A truck's drive wheel stands between two sprung castors. As its tyre wears, the truck sinks and the castors take load that the drive wheel needs for grip. This piece corrects the castor's height.

- Lies in a stack between a castor's top plate, 100 x 85, and a carrier plate of the same outline.
- Four M8 bolts on 80 x 60 centres pass through it from below.
- Total correction 4 mm per castor, in steps small enough for a 127 N/mm spring that normally carries 380 N.
- Compressed by up to 1.1 kN.
- Taken out by a service fitter, one at a time, over the truck's life; must not rust to its neighbours in a dry hall.
- 1600 a year.

Four millimetres of wear, left alone, would add 4 x 127 = 508 N to each castor. Steps of 1 mm keep the error within 127 N and match the wear one for one: a millimetre off the tyre, one shim out. Four shims make the stack.

It is cut by laser from 1 mm S235 sheet, which already has the right thickness, and zinc plated against rust.

The outline copies the castor's plate, 100 x 85 with 10 mm corners, so the bolted corners are backed over their full area. The holes are 9 mm and closed. The bolts have to come out to remove a shim, but a shim can't work loose. A 50 mm hole is cut in the middle; the clamping is done at the corners.

The model, in FreeCAD:

```python
"""Castor shim."""

import FreeCAD as App
import Part
from FreeCAD import Vector

CASTOR_PLATE = (100, 85)
CASTOR_HOLES = (80, 60)
CASTOR_SHIM_T = 1
CLEAR = {3: 3.4, 4: 4.5, 5: 5.5, 6: 6.6, 8: 9, 10: 11, 12: 12.5}
SIDES = (-1, 1)


def corners(width, height, middle=(0, 0)):
    return [(middle[0] + a * width / 2, middle[1] + b * height / 2) for a in SIDES for b in SIDES]


def holes(d, *points):
    """Round holes through the shim."""
    return [Part.makeCylinder(d / 2, CASTOR_SHIM_T, Vector(x, y, 0)) for x, y in points]


def make_castor_shim():
    width, height = CASTOR_PLATE
    plate = Part.makeBox(width, height, CASTOR_SHIM_T, Vector(-width / 2, -height / 2, 0))
    upright = [e for e in plate.Edges if abs(e.CenterOfMass.z - CASTOR_SHIM_T / 2) < 1e-6]
    plate = plate.makeFillet(10, upright)
    return plate.cut(holes(50, (0, 0)) + holes(CLEAR[8], *corners(*CASTOR_HOLES)))


result = make_castor_shim()
Part.show(result)
```
